- Right half of a robot's upper arm: carries the idle bearings of shoulder and elbow, and houses the harness. 500 a year, in coolant mist.
- Datum: shoulder axis; x forward, y left, z up. Elbow axis at z 340. Moving neighbours stay inside y −56, except the journals and a 96 mm cable guide, to y −80, and the shoulder motor's 50 mm tail, to y −112. Under the cheek lies the shoulder's drum, to y −87, its top 70 mm below the shoulder axis.
- Bearings 116 × 8 and 65 × 7 mm start at y −64, with 5 mm seals inboard. They locate the cheek.
- Arm box: 77 × 142 mm about z 143, face at y −52, M6 threads at x ±20, z 83 and 203.
- Cover at y −98: M4 at (0, −54.5), (0, 387.5), (±53, 12), (±37, 105), (±33, 200), (±40.5, 294).
- Elbow stop: 12 mm pin at x 28, z 268, reaching y −50; 1.25 kN, once 8 kN.
- Shoulder stop pad: front edge, z 64, M3; 5.2 kN.
- Harness, at x 0: liner M3 at z 80 and 143, y −64; clip M5 at z 274, y −75. The elbow motor sits in the arm box; its leads pass through a 36 × 44 mm window at z 114.
- Elbow setting pin: 4 mm, x 0, z 293.

The bearings place this cheek, so it has no dowels. It slides onto both journals, and four M6 in 6.6 mm holes clamp it where it settles. The bearing seats are 0.02 mm over size, for bonding.

I make it an open tray in A356, 40 mm deep, with an 8 mm floor and walls that thin from 10 mm at the floor to 5 mm at the rim. It opens outward and draws both ways, so it is sand cast without a core. The harness is then laid in from the side. The ends are round, and the waist between them narrows to 87 mm.

On the box it lies metal to metal, inside a 2 mm recess for foam.

The elbow's stop pin stands free in a well 22 mm wide and 11 mm deep. A runaway should then bend the pin instead of cracking the floor, and a hole behind it lets a drift push the bent pin out.

The rim, clip seat and screw seats are milled from outside, and both bearing seats from inside.

CAD program (CadQuery, mm):

```python
"""Support cheek."""

import math
import cadquery as cq

UPPER_ARM = 340
STOCK = 2.5  # on cast faces that are machined
DRAFT = 0.02  # per mm of draw, a little over 1 degree
LEAD_IN = 0.5
PLAY = 0.02
CLEARANCE = {6: 6.6}
PITCH = {3: 0.5, 4: 0.7, 5: 0.8}
ZERO_PIN = 4
J3_PIN_Z = -47
BEARING_J2_IDLE = (100, 116, 8)
BEARING_J3_IDLE = (50, 65, 7)
IDLE_Y = -64
J2_JOURNAL_BORE = 93
CHEEK_Y, SEAM_Y, CHEEK_LEAN, CHEEK_WALL, CHEEK_FLOOR = 58, 98, 5, 5, 8
CHEEK_LOW_R, CHEEK_TOP_R, WAIST_R = 65, 58, 760
ARM_SCREW_Z, ARM_SCREW_IN = (12, 105, 200, 294), 5.5
BRIDGE_W, BRIDGE_H, BRIDGE_R, BRIDGE_Z, BRIDGE_Y = 81, 146, 22, 143, -52  # the box between the cheeks
BRIDGE_SCREWS = (40, 120)
BRIDGE_GASKET = 2
PAD_Z = 64
PAD_Y = -66
BUMPER_AT = (28, -CHEEK_Y, 268)
BUMPER_L = 8
STOP_PIN, STOP_WELL, STOP_BOSS_R = (12, 45), (22, 11), 16
LINER_SCREWS = [(0, 80), (0, 143)]
LINER_SEAT_Y = -64
CLIP_REACH = 14.5  # from the clip's axis to the screw
CHEEK_CLIP_AT = (-14, -75, 274)
DRILL_POINT = 140
FLOOR_Y = -CHEEK_Y - CHEEK_FLOOR


def side(y, x=0, z=0):
    """The workplane at y on which a side view is drawn; it faces outward, along -y."""
    return cq.Workplane("XZ", origin=(x, y, z))


def rounded(width, height, radius, by=0):
    """A rounded rectangle, drawn that far inside its outline."""
    return cq.Sketch().rect(width - 2 * by, height - 2 * by).vertices().fillet(radius - by)


def boss(x, z, radius, length, slope):
    """A drafted boss that stands on the cheek's floor."""
    return cq.Solid.makeCone(radius, radius - slope * length, length, cq.Vector(x, FLOOR_Y + 1, z), cq.Vector(0, -1, 0))


def drilled(place, d, depth, drill_d, drill_depth):
    """Holes down from a workplane's points, each with the deeper drill under it."""
    tip = drill_d / 2 / math.tan(math.radians(DRILL_POINT / 2))
    tool = (
        cq.Workplane("XZ")
        .polyline([
            (0, 0), (d / 2, 0), (d / 2, -depth), (drill_d / 2, -depth),
            (drill_d / 2, -drill_depth), (0, -drill_depth - tip),
        ])
        .close()
        .revolve(360, (0, 0, 0), (0, 1, 0))
        .val()
    )
    return place.eachpoint(lambda loc: tool.moved(loc), True)


def tapped(place, d, depth):
    return drilled(place, d, depth, round(d - PITCH[d], 1), depth + 2 * PITCH[d])


def reamed(place, d, depth):
    return drilled(place, d, depth, round(d - 0.2, 1), depth + 1)


def waist_centre():
    """Centre of the hollow arc that touches both round ends of a cheek."""
    low, top = CHEEK_LOW_R + WAIST_R, CHEEK_TOP_R + WAIST_R
    z = (low ** 2 - top ** 2 + UPPER_ARM ** 2) / (2 * UPPER_ARM)
    return math.sqrt(low ** 2 - z ** 2), z


def cheek_edge(z, by=0):
    """Half the width of a cheek at a height, that far inside its outline."""
    centre_x, centre_z = waist_centre()
    return centre_x - math.sqrt((WAIST_R + by) ** 2 - (z - centre_z) ** 2)


def cheek_outline(y, by):
    """The cheek's side view at y, that far inside its outline."""
    centre_x, centre_z = waist_centre()
    low_r, top_r = CHEEK_LOW_R - by, CHEEK_TOP_R - by
    low = low_r / (CHEEK_LOW_R + WAIST_R)
    top = top_r / (CHEEK_TOP_R + WAIST_R)
    low_x, low_z = centre_x * low, centre_z * low
    top_x, top_z = centre_x * top, UPPER_ARM + (centre_z - UPPER_ARM) * top
    waist = cheek_edge(centre_z, by)
    return (
        side(y)
        .moveTo(-low_x, low_z)
        .threePointArc((0, -low_r), (low_x, low_z))
        .threePointArc((waist, centre_z), (top_x, top_z))
        .threePointArc((0, UPPER_ARM + top_r), (-top_x, top_z))
        .threePointArc((-waist, centre_z), (-low_x, low_z))
        .close()
        .val()
    )


def cheek_block(*levels):
    """A drafted solid through the cheek's outline at levels given as (y, inset)."""
    return cq.Workplane(obj=cq.Solid.makeLoft([cheek_outline(y, by) for y, by in levels], True))


ARM_SCREW_BY = CHEEK_LEAN + ARM_SCREW_IN
ARM_SCREWS = [
    (0, ARM_SCREW_BY - CHEEK_LOW_R),
    *[(cheek_edge(z, ARM_SCREW_BY), z) for z in ARM_SCREW_Z],
    (0, UPPER_ARM + CHEEK_TOP_R - ARM_SCREW_BY),
    *[(-cheek_edge(z, ARM_SCREW_BY), z) for z in ARM_SCREW_Z[::-1]],
]
BRIDGE_TAPER = DRAFT * (CHEEK_Y - BRIDGE_Y)


def pad_seat():
    """Where the J2 stop pad lies on the right cheek's front edge."""
    lean = CHEEK_LEAN / (SEAM_Y - CHEEK_Y)
    x = cheek_edge(PAD_Z, lean * (-PAD_Y - CHEEK_Y))
    out = cq.Vector(1, -lean, (waist_centre()[1] - PAD_Z) / WAIST_R).normalized()
    return cq.Plane(origin=(x, PAD_Y, PAD_Z), xDir=out.cross(cq.Vector(0, 1, 0)), normal=out)


# the room in the tray, with a boss for each cover screw
wall = CHEEK_LEAN + CHEEK_WALL
room = (
    cheek_block((FLOOR_Y, wall + 1), (-SEAM_Y - STOCK - 1, wall))
    .faces(">Y").edges().fillet(3)
)
for x, z in ARM_SCREWS:
    room = room.cut(boss(x, z, 7, 40, 0.03))
room = room.cut(boss(0, UPPER_ARM, 58, 12, 0.2))  # J3 boss
room = room.cut(boss(0, 0, 67, 8, 0.05))  # J2 boss

# boss for the J3 stop pin, and pad under the harness's clip
room = room.cut(boss(BUMPER_AT[0], BUMPER_AT[2], STOP_BOSS_R, 40, 0.03))
pad_top = CHEEK_CLIP_AT[1] - 2
clip_pad = (
    side(FLOOR_Y + 1, CHEEK_CLIP_AT[0] + 11, CHEEK_CLIP_AT[2] + 4)
    .placeSketch(
        rounded(44, 24, 4),
        rounded(44, 24, 4, 0.5).moved(cq.Location(cq.Vector(0, 0, FLOOR_Y + 1 - pad_top))),
    )
    .loft(ruled=True)
)
room = room.cut(clip_pad)

# a tray that opens outward
piece = (
    cheek_block((-CHEEK_Y, 0), (-SEAM_Y, CHEEK_LEAN))
    .faces(">Y").edges().fillet(2)
    .cut(room)
)

# bridge pad
bridge = (
    side(BRIDGE_Y + STOCK, z=BRIDGE_Z)
    .placeSketch(
        rounded(BRIDGE_W, BRIDGE_H, BRIDGE_R, BRIDGE_TAPER + 0.5),
        rounded(BRIDGE_W, BRIDGE_H, BRIDGE_R, 1).moved(
            cq.Location(cq.Vector(0, 0, BRIDGE_Y + STOCK + CHEEK_Y + 1))
        ),
    )
    .loft(ruled=True)
)
piece = piece.union(bridge)
piece = piece.cut(side(BRIDGE_Y, z=BRIDGE_Z).rect(BRIDGE_W + 4, BRIDGE_H + 4).extrude(-STOCK - 2))

# Inside the gasket, the right cheek lies on the bridge metal to metal.
bridge_land = (
    side(BRIDGE_Y, z=BRIDGE_Z)
    .placeSketch(rounded(BRIDGE_W, BRIDGE_H, BRIDGE_R, BRIDGE_TAPER + 3.2))
    .extrude(BRIDGE_GASKET)
)
gasket = (
    side(BRIDGE_Y, z=BRIDGE_Z)
    .placeSketch(rounded(BRIDGE_W, BRIDGE_H, BRIDGE_R))
    .extrude(BRIDGE_GASKET)
    .cut(bridge_land)
)
piece = piece.cut(gasket)

# way for the J3 motor's cables
piece = piece.cut(side(FLOOR_Y - 1, z=114).placeSketch(rounded(36, 44, 10)).extrude(-16))

# cover screws
piece = piece.cut(tapped(side(-SEAM_Y).pushPoints(ARM_SCREWS), 4, 7.5))

# bridge screws and their seats
piece = piece.cut(side(FLOOR_Y, z=BRIDGE_Z).rarray(*BRIDGE_SCREWS, 2, 2).circle(12 / 2).extrude(-2))
piece = piece.cut(side(BRIDGE_Y, z=BRIDGE_Z).rarray(*BRIDGE_SCREWS, 2, 2).circle(CLEARANCE[6] / 2).extrude(13))

# J2 bearing seat, room behind the bearing and room for the cable guide
j2_r = (BEARING_J2_IDLE[1] + PLAY) / 2
j2_end = IDLE_Y - BEARING_J2_IDLE[2]
guide_r = (J2_JOURNAL_BORE + 8) / 2
j2_bore = (
    cq.Workplane("XY")
    .polyline([
        (0, -CHEEK_Y), (j2_r + LEAD_IN, -CHEEK_Y), (j2_r, -CHEEK_Y - LEAD_IN), (j2_r, j2_end),
        (111 / 2, j2_end), (111 / 2, j2_end - 5), (guide_r, j2_end - 5), (guide_r, j2_end - 10), (0, j2_end - 10),
    ])
    .close()
    .revolve(360, (0, 0, 0), (0, 1, 0))
)
piece = piece.cut(j2_bore)

# J3 bearing seat and cable way
j3_r = (BEARING_J3_IDLE[1] + PLAY) / 2
j3_end = IDLE_Y - BEARING_J3_IDLE[2]
j3_bore = (
    cq.Workplane("XY", origin=(0, 0, UPPER_ARM))
    .polyline([
        (0, -CHEEK_Y), (j3_r + LEAD_IN, -CHEEK_Y), (j3_r, -CHEEK_Y - LEAD_IN), (j3_r, j3_end),
        (60 / 2, j3_end), (60 / 2, j3_end - 7), (0, j3_end - 7),
    ])
    .close()
    .revolve(360, (0, 0, 0), (0, 1, 0))
)
piece = piece.cut(j3_bore)

# J3 zero pin, and the plug of its hole
pin_z = UPPER_ARM + J3_PIN_Z
piece = piece.cut(reamed(cq.Workplane("ZX", origin=(0, -CHEEK_Y, pin_z)), ZERO_PIN, 11))
piece = piece.cut(side(-78, z=pin_z).circle(12 / 2).extrude(-3))
piece = piece.cut(tapped(side(-75, z=pin_z), 5, 7.2))

# J3 stop pin, its well and the way for a drift
stop_x, stop_y, stop_z = BUMPER_AT
piece = piece.cut(side(stop_y, stop_x, stop_z).circle(STOP_WELL[0] / 2).extrude(STOP_WELL[1]))
piece = piece.cut(
    reamed(
        cq.Workplane("ZX", origin=(stop_x, stop_y - STOP_WELL[1], stop_z)),
        STOP_PIN[0],
        STOP_PIN[1] - BUMPER_L - STOP_WELL[1],
    )
)
piece = piece.cut(side(-SEAM_Y, stop_x, stop_z).circle(CLEARANCE[6] / 2).extrude(-5))

# clip seat and screw
clip_x, clip_y, clip_z = CHEEK_CLIP_AT
piece = piece.cut(side(clip_y - 3, clip_x + 5, clip_z - 1).placeSketch(rounded(40, 20, 4.5)).extrude(-3))
piece = piece.cut(tapped(side(clip_y, clip_x + CLIP_REACH, clip_z), 5, 9.5))

# liner seats and screws
piece = piece.cut(side(FLOOR_Y).pushPoints(LINER_SCREWS).circle(12 / 2).extrude(FLOOR_Y - LINER_SEAT_Y))
piece = piece.cut(tapped(side(LINER_SEAT_Y).pushPoints(LINER_SCREWS), 3, 7))

# stop pad
piece = piece.cut(tapped(cq.Workplane(pad_seat()), 3, 7.5))

result = piece
```
